- Closes the front of a handle's locking collar and limits how far it pulls back.
- Datum: the collar's front face, measured rearward.
- Collar: 17.5 mm outside; seat 15.7 mm across (+0.03/0) and 2.6 mm deep, with a 0.3 mm lead at its mouth. The two must stay joined for life.
- Shaft through the middle: 8.9 mm, sliding.
- Handle tube: 12.5 mm outside, its front end at 2.7 mm at rest. The collar must stop after moving back 3.5 mm.
- Inside the collar, a wire ring 13.5 mm across and a lock ball reaching 6.85 mm from the axis must pass freely.
- The stop takes a hard pull of the hand.
- It goes on the shaft before the tube; the collar then joins it from the rear.
- Damp, oily use; 50,000 a year.

To stop the collar after 3.5 mm, a face must lie 0.8 mm ahead of the collar's front. A 1 mm end wall does this, which makes the visible ring 1.8 mm long. Its 9.2 mm bore clears the shaft by 0.15 mm all round, while the wall overlaps the tube's end.

Behind the wall the cap is hollowed to 14 mm, so ring and ball pass inside it. The remaining spigot is 2.4 mm long and 15.78 mm across to h7, 0.08 mm over the seat at most and 0.032 mm at least. A small lead at its end starts the press. In the loosest pair the two thin rings press on each other at about 24 MPa. Over the 1.7 mm of full contact between the leads, with a friction of 0.1, that holds about 200 N. Pressing also flattens the turning marks, which takes about 0.01 mm off the 0.032 mm and leaves some 140 N. Fingers pull perhaps 150 N on so short and slim a collar, so in a loose pair the press fit alone misses the need. The spigot must be degreased and given a thin film of anaerobic retaining compound before the collar is pressed on. At a cautious 5 MPa over the 84 mm² of contact, the compound by itself holds about 420 N. The collar's mouth wipes any surplus forward to the outside, away from the lock ball.

The outside matches the collar at 17.5 mm. The front edge is rounded by 0.7 mm for the hand.

Free-cutting 11SMnPb30 is turned from bar, spigot first. Chrome protects the ring but is kept off the spigot, where it would upset the fit.

CAD program (CadQuery, mm):

```python
"""Collar cap. z runs rearward from the cap's own front face; the collar's front face, the brief's datum, is at z = 1.8."""

import cadquery as cq

COLLAR_D = 17.5
CAP_L = 1.8
CAP_ROUND = 0.7
CAP_WALL, CAP_BORE, CAP_SEAT, CAP_SPIGOT, CAP_TIGHT = 1, 9.2, 15.7, 2.4, 0.08
RECESS_D = 14
CHAMFER = 0.3

r, spigot, end = COLLAR_D / 2, (CAP_SEAT + CAP_TIGHT) / 2, CAP_L + CAP_SPIGOT
cap = (
    cq.Workplane("XZ")
    .moveTo(CAP_BORE / 2, 0)
    .lineTo(r - CAP_ROUND, 0)
    .tangentArcPoint((r, CAP_ROUND), relative=False)
    .lineTo(r, CAP_L - CHAMFER)
    .lineTo(r - CHAMFER, CAP_L)
    .lineTo(spigot, CAP_L)
    .lineTo(spigot, end - 0.4)
    .lineTo(spigot - 0.2, end)
    .lineTo(RECESS_D / 2, end)
    .lineTo(RECESS_D / 2, CAP_WALL)
    .lineTo(CAP_BORE / 2, CAP_WALL)
    .close()
    .revolve(360, (0, 0, 0), (0, 1, 0))
)

result = cap
```
